This is the lower half of a mould for clay targets. Datum: the press bed's top face, on the ram's axis. The bed has a 40 H7 bore, four M8 screws from below on a 54 mm radius at 45 degrees, and two water ports at 34 mm radius, 3 bar.

The parting face is at +52. The cavity is 24 deep: 55 radius at the top, 52 at 9 deep, then five steps, each 5 inward and 3 deeper, to 27 radius. A gate insert with a 28 mm shank presses in from the cavity floor, and a 24 mm heater rises beneath it. The upper tool centres on an outside cone, 61.5 radius at +52 and 62.5 at +48.

Up to +12 the deck leaves a 132 mm hole. Abrasive paste enters at about 170 °C, the ram presses with 12.8 kN every 20 s, and trapped air must escape. Twelve a year.

Nearly every surface is round about one axis, so I turn it in two chuckings from 42CrMo4 and hard-chrome it against the abrasive filler. At 130 mm diameter it passes the deck with 1 mm all round.

Cooling decides the underside. A ring groove, 10 wide and 19 deep at 34 mm radius, sits over both ports and leaves 10 to 16 mm of steel below the cavity's steps. The bed closes it, with an O-ring groove on each side. No cross-drilling or plugs are needed.

A 5 mm long spigot centres the die in the bed, and blind M8 threads hold it without breaking into the cavity. The 28 mm bore runs right through for insert and heater.

Six vents, 5 wide and only 0.1 deep, let air out across the parting face while holding back thick paste. Deeper notches carry the air on through the cone.

The model, in CadQuery:

```python
"""Cavity die."""

from math import cos, radians, sin, tan
import cadquery as cq

PITCH = {8: 1.25}  # ISO metric coarse


def polar(r, angle):
    return r * cos(radians(angle)), r * sin(radians(angle))


TARGET_R = 55
TARGET_H = 24
TARGET_RIM = 7
TARGET_BORE_R = 51
TARGET_STEP = (5, 3)
TARGET_OUTSIDE = [(TARGET_R, 0), (TARGET_R - 0.3, TARGET_RIM), (52, 9),
                  *[(52 - k * TARGET_STEP[0] - r, 9 + k * TARGET_STEP[1] + z) for k in range(5) for r, z in ((2, 2), TARGET_STEP)]]
DIE_D = 130
DIE_H = 52
REGISTER = (61.5, 62.5, 4)  # the cone that centres the upper tool on the die: two radii and height
VENT_ANGLES, VENT, VENT_RELIEF_R = range(0, 360, 60), (5, 0.1), 61  # air vents in the parting face, each with a notch through the cone
VENT_STEPS = [(TARGET_BORE_R, VENT[1]), (VENT_RELIEF_R, REGISTER[2] + 0.5)]  # radius to the centre of each slot's round inner end, which reaches half a width further in, and how deep
DIE_SPIGOT, DIE_SCREWS, INSERT_D = 40, [polar(54, 45 + 90 * k) for k in range(4)], 28
WATER_R, WATER_W, WATER_DEPTH, O_RINGS, O_CORD, O_GROOVE = 34, 10, 19, (48, 84), 2, (2.7, 1.5)  # cooling ring under the cavity
CAVITY_FLOOR = DIE_H - TARGET_H
REGISTER_FOOT = DIE_H - REGISTER[2]
CAVITY_DIE = [(REGISTER[0] - 0.02, DIE_H), (REGISTER[1] - 0.02, REGISTER_FOOT), (REGISTER[1] - 0.02, REGISTER_FOOT - 0.5), (DIE_D / 2 - 0.5, REGISTER_FOOT - 0.5), (DIE_D / 2, REGISTER_FOOT - 1),
              (DIE_D / 2, 1), (DIE_D / 2 - 1, 0), (DIE_SPIGOT / 2 - 0.01, 0), (DIE_SPIGOT / 2 - 0.01, -4.5), (DIE_SPIGOT / 2 - 0.5, -5),
              (INSERT_D / 2, -5), (INSERT_D / 2, CAVITY_FLOOR), *[(r, DIE_H - z) for r, z in reversed(TARGET_OUTSIDE)]]


def turned(points):
    """A solid of revolution about Z from its half section."""
    return cq.Workplane("XZ").polyline(points).close().revolve(360, (0, 0, 0), (0, 1, 0))


def tapped(d, depth):
    """A blind thread is drilled three pitches deeper than it is tapped."""
    r, core, drilled = d / 2, round(d - PITCH[d], 1) / 2, depth + 3 * PITCH[d]
    return turned([(0, -1), (r, -1), (r, depth), (core, depth), (core, drilled), (0, drilled + core * tan(radians(31)))])


grooves = [(WATER_R, WATER_W, WATER_DEPTH), *[((d + O_CORD) / 2, *O_GROOVE) for d in O_RINGS]]
die = turned(CAVITY_DIE)
for r, width, depth in grooves:
    die = die.cut(cq.Workplane("XY").circle(r + width / 2).circle(r - width / 2).extrude(depth))
for start, depth in VENT_STEPS:
    die = die.cut(
        cq.Workplane("XY", origin=(0, 0, DIE_H))
        .polarArray(DIE_D / 2, 0, 360, len(VENT_ANGLES))
        .slot2D(DIE_D - 2 * start + VENT[0], VENT[0])
        .extrude(-depth)
    )
for x, y in DIE_SCREWS:
    die = die.cut(tapped(8, 17).translate((x, y, 0)))

result = die
```
